A heavy cart's caster has a fork of two upright legs under a flat top plate. Design one leg; it must be replaceable, and heat must not distort the top plate. Forty a year.

Origin: the wheel pin's axis. x runs toward the trailing side, z up.

- Pin: 90 in diameter, fixed, clamped endways through the leg between rings of 120 outside diameter.
- Top plate: underside at z = 250. The swivel axis is at x = -150.
- Four M16 screws come down through the plate at x = -255, -185, -115 and -45, in the middle of the leg's thickness. They reach 30 into the leg.
- The floor is at z = -225; keep at least 120 above it.
- Load on each leg: 57 kN upward at the pin, and 11 kN sideways on the tyre, at the floor, when the caster swings round.

Sideways force decides the thickness. It acts at the floor, 475 below the top plate. If the leg stood alone, 11 kN x 475 mm would bend its top with about 5.2 kN m; a section of 270 x 31.75 then sees 115 MPa. The upward load acts in the plate's own plane, 150 mm from the middle of that section, and adds about 29 MPa. Together that is 144 MPa; S355 of this thickness yields at 345.

So it is cut from 31.75 S355 plate, as a slanting shape from the 270 wide top to a foot round the pin. The foot reaches 75 below the pin's axis, which leaves 150 to the floor. Rounded corners keep the outline free of notches.

To keep heat away from the top plate, the leg is screwed on. Its top edge has four M16 threads in holes 36 deep, with almost 8 of steel on each side. That edge and the 90 bore are milled in one setting, so the pin lies parallel to the plate. Two 6.6 holes hold the leg in the fixture.

CAD program (FreeCAD, mm):

```python
"""Fork leg, drawn lying flat: the origin is on the pin's axis, x runs toward the trailing side, y is up, and z runs through the thickness."""

import math

import FreeCAD as App
import Part
from FreeCAD import Vector

HEAVY = 31.75
LEAD_IN = 1  # chamfer at one end of the pin's bore
TYRE_D = 450
AXLE_Z = TYRE_D / 2
BEARING_BORE = 90
TRAIL = 150
FORK_Z = 475
FORK_LONG = 290
FORK_BOSS = 75
LEG_HALF = FORK_LONG / 2 - 10
LEG_SCREW_Y = (-105, -35, 35, 105)
EDGE_TAP_DEEP = 36
LEG_CLAMPS = [(-200, 190), (-20, 170)]


def outline(points):
    """A polygon whose corners may carry a radius as a third number."""
    corners = [Vector(p[0], p[1], 0) for p in points]
    bends = []
    for i, (x, y, *radius) in enumerate(points):
        corner = corners[i]
        if not radius:
            bends.append((corner, None, corner))
            continue
        r = radius[0]
        back = (corners[i - 1] - corner).normalize()
        ahead = (corners[(i + 1) % len(corners)] - corner).normalize()
        half = back.getAngle(ahead) / 2
        reach = r / math.tan(half)
        middle = corner + (back + ahead).normalize() * (r / math.sin(half) - r)
        bends.append((corner + back * reach, middle, corner + ahead * reach))
    edges = []
    for (start, middle, end), following in zip(bends, bends[1:] + bends[:1]):
        if middle is not None:
            edges.append(Part.Arc(start, middle, end).toShape())
        edges.append(Part.LineSegment(end, following[0]).toShape())
    return Part.Face(Part.Wire(edges))


def holes(diameter, places):
    return [Part.makeCylinder(diameter / 2, HEAVY, Vector(x, y, 0)) for x, y in places]


def leg_outline(stock=0):
    top = FORK_Z - AXLE_Z + stock
    return outline([(-TRAIL - LEG_HALF, top), (-TRAIL - LEG_HALF, top - 60 - stock, 40), (-50, -FORK_BOSS, 90), (FORK_BOSS, -FORK_BOSS, 60), (FORK_BOSS, 40, 100),
                    (LEG_HALF - TRAIL, top - 40 - stock, 60), (LEG_HALF - TRAIL, top)])


leg = leg_outline().extrude(Vector(0, 0, HEAVY))
leg = leg.cut(Part.makeCylinder(BEARING_BORE / 2, HEAVY))
leg = leg.cut(Part.makeCone(BEARING_BORE / 2, BEARING_BORE / 2 + LEAD_IN, LEAD_IN, Vector(0, 0, HEAVY - LEAD_IN)))
leg = leg.cut(holes(6.6, LEG_CLAMPS))  # fixture holes
leg = leg.cut([Part.makeCylinder(8, EDGE_TAP_DEEP, Vector(y - TRAIL, FORK_Z - AXLE_Z, HEAVY / 2), Vector(0, -1, 0))
               for y in LEG_SCREW_Y])  # M16

result = leg
Part.show(result)
```
